- Gold-coloured front surround of a wall clock. It keeps a glass pane in place without rattle and goes on by hand from the front.
- Datum: back face of the case's flange at z = 0, z forward, distances from the clock's centre.
- Flange: 277 mm square, corners R19.5, z = 0 to 2.
- Eight barbs on the flange, 10 mm wide, 108 mm either side of each side's middle. Tips at 139.8 mm; square backs at z = 0, ramped to z = 2.
- Pane: 274 mm square, corners R18, z = 2 to 4.
- Kerbs beside the pane: 137.55 to 138.5 mm out, up to z = 5.
- The dial must show out to 131 mm; the face may be 8 mm wide.
- The case carries the pane's weight.
- Indoors; 200,000 a year.

The barbs call for a skirt that springs, so the rim is moulded in ABS with a 1.2 mm wall, then metallised and lacquered gold. Four slides core the slots.

It is 280 mm square with a 6 mm face, which opens a 268 mm window and laps the pane by 3 mm. The bead is hollow behind, which keeps the wall even and makes room for the kerbs.

Eight slots, 11.2 mm wide, take the barbs with 0.6 mm of play at each end. Their back edges bear on the barbs' square backs with about 1 mm of grip. A 0.4 mm chamfer inside the skirt's edge starts it over the ramps.

Between the catches, a 120 mm length of each lip reaches back to z = 3.5. The pane's face is at z = 4, so each side bows 0.5 mm and presses the glass like a leaf spring.

The model, in CadQuery:

```python
"""Rim. Here z = 0 lies 22.2 mm behind the brief's datum, so the back of the case's flange is at z = 22.2."""

import cadquery as cq

SIZE, CORNER = 280, 21
FRONT = 30  # crown of the rim
WALL, ROOT_R = 2, 0.3
DRAFT, DEEP_DRAFT = 1, 0.6  # the lesser on ribs and deep walls
RIM_FACE, RIM_ROUND = 6, 2.5
RIM_DEPTH, RIM_WALL, LIP = 14, 1.2, 3.5
GLASS_T = 2
LIP_GAP = 0.3  # takes the thickest pane between the tightest mouldings
PRESSER_L, PRELOAD = 120, 0.5  # each side of the rim is sprung this far, and clamps the pane at its middle
RIM_BACK, LIP_BACK = FRONT - RIM_DEPTH, FRONT - LIP
LAND = LIP_BACK - LIP_GAP - GLASS_T  # glass on the body's flange
SHOULDER = LAND - WALL  # back of the flange
CATCH_PITCH = 216
BARB_W = 10
SLOT_PLAY, SKIRT_LEAD = 0.6, 0.4
FLANGE_INSET = RIM_WALL + 0.3  # the flange carries the glass and locates the rim


def tapered(sketch, z0, z1, angle):
    """The sketch at z0, extruded to z1 with draft: it narrows on the way."""
    return cq.Workplane("XY", origin=(0, 0, z0)).placeSketch(sketch).extrude(z1 - z0, taper=angle)


def square(size, corner, inset=0):
    """A round-cornered square, or the outline that runs so far inside it."""
    return cq.Sketch().rect(size - 2 * inset, size - 2 * inset).vertices().fillet(corner - inset)


def on_sides(pitch):
    """Two places on each side of the case, turned so that +x points out through that side."""
    return [
        cq.Location((0, 0, 0), (0, 0, 1), angle) * cq.Location((0, y, 0))
        for angle in (0, 90, 180, 270)
        for y in (-pitch / 2, pitch / 2)
    ]


def catch_slot():
    """The slot for a barb, through the rim's skirt; its back edge bears on the barb."""
    return (
        cq.Workplane("XY")
        .box(FLANGE_INSET, BARB_W + 2 * SLOT_PLAY, WALL + SLOT_PLAY, centered=(False, True, False))
        .edges("|X")
        .fillet(ROOT_R)
        .translate((SIZE / 2 - FLANGE_INSET, 0, SHOULDER))
    )


# rebate for the glass, running on into the bead for an even wall
hollow = (
    tapered(square(SIZE, CORNER, RIM_WALL), RIM_BACK, FRONT - RIM_WALL, DEEP_DRAFT)
    .cut(tapered(square(SIZE, CORNER, RIM_FACE - RIM_WALL), RIM_BACK, FRONT - RIM_WALL, -DEEP_DRAFT))
    .faces(">Z")
    .edges()
    .fillet(RIM_ROUND - RIM_WALL)
    .union(tapered(square(SIZE, CORNER, RIM_FACE / 2), RIM_BACK, LIP_BACK, 0))
)

rim = (
    tapered(square(SIZE, CORNER), RIM_BACK, FRONT, DEEP_DRAFT)
    .cut(tapered(square(SIZE, CORNER, RIM_FACE), LIP_BACK, FRONT, -DRAFT))
    .faces(">Z")
    .edges()
    .fillet(RIM_ROUND)
    .cut(hollow)
)
skirt_edges = rim.faces("<Z").val().innerWires()[0].Edges()
rim = rim.newObject(skirt_edges).chamfer(SKIRT_LEAD)

slot = catch_slot().val()
for place in on_sides(CATCH_PITCH):
    rim = rim.cut(cq.Workplane(obj=slot.moved(place)))

# pressers, midway between the catches
pressers = (
    cq.Workplane("XY", origin=(0, 0, LIP_BACK))
    .polarArray(SIZE / 2 - RIM_FACE + RIM_WALL / 2, 0, 360, 4)
    .rect(RIM_WALL, PRESSER_L)
    .extrude(-LIP_GAP - PRELOAD)
)

result = rim.union(pressers)
```
